The bell is the turning outer shell of a drone's motor: it carries the magnets, drives the propeller and should pull cooling air up through the windings. Measured down from the propeller's seat, a 104.96 mm magnet ring, 22 mm high and 175 g, has its top at 11 mm; the fixed windings reach up to 10 mm, the bearing tower to 9 mm, and the fixed base lies at 39 mm. The shaft has a 15.03 mm seat and a 20 mm head that rests on top, and the propeller takes four M4 screws on a 32 mm circle. It passes 216 N of thrust and 9 N m at up to 4,900 rpm, in spray; yearly need, 1,200.

Balance rules at 4,900 rpm, so magnet seat and shaft seat must share one axis. I turn the bell from 6061-T6 bar and cut both seats in one chucking.

- **Skirt:** 109 mm outside and 105 mm inside. The magnets press outward with about 0.32 MPa, which puts 0.32 × 52.5 / 2 = 8.4 MPa in the 2 mm wall. The skirt ends 2 mm above the base.
- **Centre:** 8 mm thick, which clears the tower by 1 mm. It gives the M4 screws 8 mm of thread and the 15 mm shaft a press seat 8 mm long.
- **Spokes:** eight 25 mm pockets are milled from below and leave a 2.5 mm roof. The metal between them, 4 mm at its narrowest, forms spokes that drive the air outward.
- **Outlets:** eight slots, 4 mm high, open the pockets through the rim under the roof. Pillars at least 11 mm wide remain between them to carry the skirt.

The part in CadQuery (millimetres):

```python
"""Motor bell, upright: the propeller's seat lies at z = 93, and the skirt hangs down from it."""

import math
import cadquery as cq

SIDES = (1, -1)
OUTLET_SLOT_R, OUTLET_SLOT_D, OUTLET_SLOT_H = 65, 40, 4  # the cutter's place and size
MAGNET_D = 105
MAGNET_Z = (60, 82)
BELL_D, BELL_Z, BELL_ROOF, BELL_BOSS_Z = 109, (56, 93), 2.5, 85
SHAFT_SEAT_D = 15
HUB_PCD = 32


def grid(across, along):
    """The corners of a centred rectangle."""
    return [(i * across / 2, j * along / 2) for i in SIDES for j in SIDES]


BELL_UNDERSIDE = BELL_Z[1] - BELL_ROOF
BELL_OUT = [(BELL_D / 2 - 2, BELL_Z[1]), (BELL_D / 2, BELL_Z[1] - 2), (BELL_D / 2, BELL_Z[0])]
BELL_IN = [(MAGNET_D / 2 + 0.5, BELL_Z[0]), (MAGNET_D / 2, BELL_Z[0] + 0.5), (MAGNET_D / 2, MAGNET_Z[1]), (MAGNET_D / 2 - 1.5, MAGNET_Z[1]), (MAGNET_D / 2 - 1.5, BELL_BOSS_Z),
           (SHAFT_SEAT_D / 2, BELL_BOSS_Z), (SHAFT_SEAT_D / 2, BELL_Z[1])]
BELL_POCKETS, BELL_POCKET_D, BELL_POCKET_PCD = 8, 25, 76
HUB_HOLES = grid(HUB_PCD / math.sqrt(2), HUB_PCD / math.sqrt(2))

bell = cq.Workplane("XZ").polyline(BELL_OUT + BELL_IN).close().revolve(360, (0, 0, 0), (0, 1, 0))

# the pockets leave eight spokes under the roof
pockets = (
    cq.Workplane("XY")
    .workplane(offset=BELL_BOSS_Z)
    .polarArray(BELL_POCKET_PCD / 2, 0, 360, BELL_POCKETS)
    .circle(BELL_POCKET_D / 2)
    .extrude(BELL_UNDERSIDE - BELL_BOSS_Z)
)
outlet_slots = (
    cq.Workplane("XY")
    .workplane(offset=BELL_UNDERSIDE)
    .polarArray(OUTLET_SLOT_R, 0, 360, BELL_POCKETS)
    .circle(OUTLET_SLOT_D / 2)
    .extrude(-OUTLET_SLOT_H)
)
hub_holes = cq.Workplane("XY").pushPoints(HUB_HOLES).circle(2).extrude(2 * BELL_Z[1])

bell = bell.cut(pockets).cut(outlet_slots).cut(hub_holes)

result = bell
```
